Two equal petrol tanks stand side by side in an unmanned helicopter, and one design must serve both places. Each has to hold at least 200 litres.

Each tank may take 329 mm of width. Lengthwise it sits between rubber buffers 1,070 mm apart, which press on its ends about 390 mm up. It stands on a flat floor, and the fittings on top need the space above 700 mm. Hold-down straps 40 mm wide cross it 260 mm each side of its middle.

Three flanged fittings, 94 mm across, each need a 50 mm opening and four M5 blind rivet nuts, in 7 mm holes on a 76 mm circle. The nuts suit walls of 3 to 5.5 mm. Along the tank, from its middle, the pump is at +420 mm and the filler or vent at −335, both on top; the sump is at +130 underneath. Vibration is constant. We build 60 tanks a year.

Rotomoulded HDPE gives a seamless tank from one simple mould, which suits 60 a year; a blow mould would cost far more. HDPE resists petrol and takes vibration without cracking at welds, since it has none.

The tank is 319 × 1,048 × 676 mm with a 5 mm wall, which the rivet nuts can grip. Inside it holds about 209 litres when new. Edges are rounded to 40 mm, so that the powder flows and the wall stays even, and so that the straps bear on a curve.

The large flat sides would bulge under fuel. Five upright flutes in each side, 10 mm deep, stiffen them. They stand 200 mm apart, which leaves plain wall under both straps.

All three openings lie on the centre line, so the same tank fits port and starboard. They are drilled after moulding, each with its four rivet-nut holes at 45°.

The tank has room to grow. HDPE soaks up petrol and swells by about 2%. A tank of 326 × 1,070 × 690 mm, which fills its place when new, would grow to some 333 × 1,091 × 704 mm: 21 mm too long for its buffers, and about 4 mm too wide and too high. Ours grows to some 325 × 1,069 × 690 mm, which fits. Rubber strips at the buffers, under the straps and between the two tanks take up the slack, at first 11 mm at each end, 14 mm on top and 20 mm between the tanks, and are changed for thinner ones as it grows.

Two neighbours must suit this. The straps' designer is asked to keep 658 mm of width and 690 mm of height inside them for the two tanks. The pump's designer is asked to let it reach no more than 661 mm into the tank, which keeps it 10 mm off the bottom.

The model, in CadQuery:

```python
"""Fuel tank."""

import cadquery as cq

RIVET_HOLE = 7
TANK_SIZE = (319, 1048, 676)  # when new; petrol swells it by about 2%
TANK_R = 40
TANK_WALL = 5
TANK_FLUTES, FLUTE = (-400, -200, 0, 200, 400), (45, 10, 470)  # stiffen each side: radius, depth, height
PUMP_AT, FILLER_AT, SUMP_AT, TANK_PORT, PORT_SCREWS = 420, -335, 130, 50, (76, 4, 45)


def tank_body(inset):
    """The tank's outside, or its inside; it stands on z = 0."""
    (wide, long, high), (r, deep, tall) = TANK_SIZE, FLUTE
    body = (
        cq.Workplane("XY", origin=(0, 0, high / 2))
        .box(wide - 2 * inset, long - 2 * inset, high - 2 * inset)
        .edges()
        .fillet(TANK_R - inset)
    )
    radius = r + inset
    flute = (
        cq.Workplane("XZ")
        .moveTo(0, -tall / 2 - radius)
        .radiusArc((radius, -tall / 2), -radius)
        .lineTo(radius, tall / 2)
        .radiusArc((0, tall / 2 + radius), -radius)
        .close()
        .revolve(360, (0, 0), (0, 1))
    )
    for y in TANK_FLUTES:
        placed = flute.translate((wide / 2 + r - deep, y, high / 2))
        body = body.cut(placed).cut(placed.rotate((0, 0, 0), (0, 0, 1), 180))
    return body


def port(y, z, depth):
    """A port and its bolt circle, to be cut from the face at z."""
    pcd, count, start = PORT_SCREWS
    plane = cq.Workplane("XY", origin=(0, y, z))
    screws = plane.polarArray(pcd / 2, start, 360, count).circle(RIVET_HOLE / 2).extrude(depth)
    return plane.circle(TANK_PORT / 2).extrude(depth).union(screws)


def make_tank():
    high, depth = TANK_SIZE[2], TANK_WALL + 1
    return (
        tank_body(0)
        .cut(tank_body(TANK_WALL))
        .cut(port(PUMP_AT, high, -depth))
        .cut(port(FILLER_AT, high, -depth))
        .cut(port(SUMP_AT, 0, depth))
    )


result = make_tank()
```
